Behind the elbow of a welding robot hangs its wire feeder, and the two need a carrier between them. From the elbow's axis (x forward, y to the left), the elbow offers a flat pad 72 mm up, ending at x −46, with M8 threads at x −34 and 46, y −52 and −16; the feeder takes M8 screws from below at x −250 and −100, y −70 and 12. Ahead of x −34 nothing may pass y −70, and ahead of x −12 nothing may pass y 2. Allow for 12 kg with its lines, centred at x −133, at 3 g, among spatter and dust. 100 a year.

The load hangs 87 mm behind the pad: 12 × 9.81 × 3 × 0.087 = 31 N m. A flat 5 mm plate would bear that but nod with each move. With both sides bent down, to 29 mm overall, the same sheet is some 35 times stiffer, and sees about 14 MPa at the pad's edge.

So it is a channel of S355, 140 mm wide and 381 long, laser-cut and bent twice with an inner radius of 7.5. At the elbow it narrows to a flat tongue 68 mm wide, which stays clear of both limits. Even if only the far pair of screws held, that tongue would see about 71 MPa.

Eight 9 mm holes take the screws of elbow and feeder. The tray runs on to x −325, and has fifteen more holes of 7 mm, countersunk on both faces. Its long edges are broken by 0.4 mm.

The part in CadQuery (millimetres):

```python
"""Feeder tray."""

import cadquery as cq

CLEAR = {3: 3.4, 4: 4.5, 5: 5.5, 6: 6.6, 8: 9, 10: 11, 12: 13.5, 16: 17.5}
LEAD_IN = 0.5
EDGE_BREAK = 0.4


def grid(us, vs):
    return [(u, v) for u in us for v in vs]


ELBOW_FLOOR = 72
TRAY_SCREWS = grid((-34, 46), (-52, -16))
TRAY_T = 5
FEEDER_SCREWS = grid((-250, -100), (-70, 12))
TRAY_HOLE_D, TRAY_HOLES = 7, grid((-300, -200, -150), (-29,)) + [(x + u, y) for x, y in grid((-300, -195, -145), (-64, 6)) for u in (-8, 8)]

top = ELBOW_FLOOR + TRAY_T
bend_radius = 1.5 * TRAY_T
bend_start = ELBOW_FLOOR - bend_radius

# A bent section of one thickness, extruded along its bends.
tray = (
    cq.Workplane("YZ", origin=(-325, 0, 0))
    .moveTo(-99.5, 48)
    .lineTo(-99.5, bend_start)
    .tangentArcPoint((-94.5 + bend_radius, top), relative=False)
    .lineTo(35.5 - bend_radius, top)
    .tangentArcPoint((40.5, bend_start), relative=False)
    .lineTo(40.5, 48)
    .lineTo(35.5, 48)
    .lineTo(35.5, bend_start)
    .tangentArcPoint((35.5 - bend_radius, ELBOW_FLOOR), relative=False)
    .lineTo(-94.5 + bend_radius, ELBOW_FLOOR)
    .tangentArcPoint((-94.5, bend_start), relative=False)
    .lineTo(-94.5, 48)
    .close()
    .extrude(56 + 325)
    .cut(cq.Workplane("XY", origin=(-36, -105, 40)).box(106, 37, 40, centered=False))
    .cut(cq.Workplane("XY", origin=(-14, 0, 40)).box(84, 45, 40, centered=False))
)

# The square edges all round; the inner corners and the starts of the bends are left out.
notch_sides = tray.edges("|X").filter(lambda edge: -69 < edge.Center().y < 1)
tray = tray.edges("|Y or %CIRCLE or <Z or >X").add(notch_sides).chamfer(EDGE_BREAK)

tray = (
    tray.copyWorkplane(cq.Workplane("XY", origin=(0, 0, top)))
    .pushPoints(TRAY_SCREWS + FEEDER_SCREWS)
    .hole(CLEAR[8])
    .pushPoints(TRAY_HOLES)
    .hole(TRAY_HOLE_D)
)
tray = tray.edges("%CIRCLE").edges(cq.selectors.RadiusNthSelector(0)).chamfer(LEAD_IN)

result = tray
```
